This panel closes one side of the foot of a floor-standing cabinet, where shoes and wet mops hit it; each cabinet has two, so 4,000 are needed a year. Measured from its lower rear corner, it lies on flanges with M3 nuts 7.3 and 244 mm forward, each at 12 and 158 mm up; a door's lower edge hangs 193 mm up, a corner column's rear face stands 281 mm forward from 168.5 mm up, and the space further forward than 255 mm must stay open below 167 mm. A small fan heater inside draws air through the panel and needs at least 300 mm² of opening, which a 12 mm test finger must not enter. The cabinet holds 230 V parts, so the panel must be earthed through at least two of its screws, on lands left free of paint on panel and flanges.

The panel is flat and takes only knocks and a share of the bay roof's load, so I cut it by laser from 1 mm steel and powder coat it against mop water. For the earth, a spot of 8 mm round each of the two rear holes is masked on the inner face, where the flange covers it. The panel needs no bend, and the same blank fits left and right; only the face that is masked differs.

The outline follows the neighbours. It is 192 mm high, which leaves 1 mm under the door. A tongue 25 mm high runs forward from 255 to 281 mm, to fill the strip between the open bay and the door as far as the column.

Four 3.4 mm holes give the M3 screws 0.4 mm of play for the folded flanges behind. The air slot is 42 x 8 mm, about 335 mm², and its 8 mm height stops the test finger. Corners are rounded to 1 mm so that the coating covers them.

The model, in CadQuery:

```python
"""Plinth side."""

import cadquery as cq

SHEET = 1
BAY_Z, SEAM_Z, PLINTH_Y = 167, 192, -255
JAMB_Y = -281
VENT_AT, VENT_SIZE = (-165, 100), (42, 8)
PLINTH_FRONT_Y, PLINTH_REAR_Y, PLINTH_ZS = -244, -7.3, (12, 158)  # screws of the plinth's sides

side = (
    cq.Workplane("YZ")
    .polyline([(0, 0), (PLINTH_Y, 0), (PLINTH_Y, BAY_Z), (JAMB_Y, BAY_Z), (JAMB_Y, SEAM_Z), (0, SEAM_Z)])
    .close()
    .extrude(SHEET / 2, both=True)
    .edges("|X")
    .fillet(1)
)

vent = (
    cq.Workplane("YZ")
    .center(*VENT_AT)
    .rect(*VENT_SIZE)
    .extrude(SHEET, both=True)
    .edges("|X")
    .fillet(1)
)

screws = (
    cq.Workplane("YZ")
    .pushPoints([(y, z) for y in (PLINTH_FRONT_Y, PLINTH_REAR_Y) for z in PLINTH_ZS])
    .circle(3.4 / 2)
    .extrude(SHEET, both=True)
)

result = side.cut(vent).cut(screws)
```
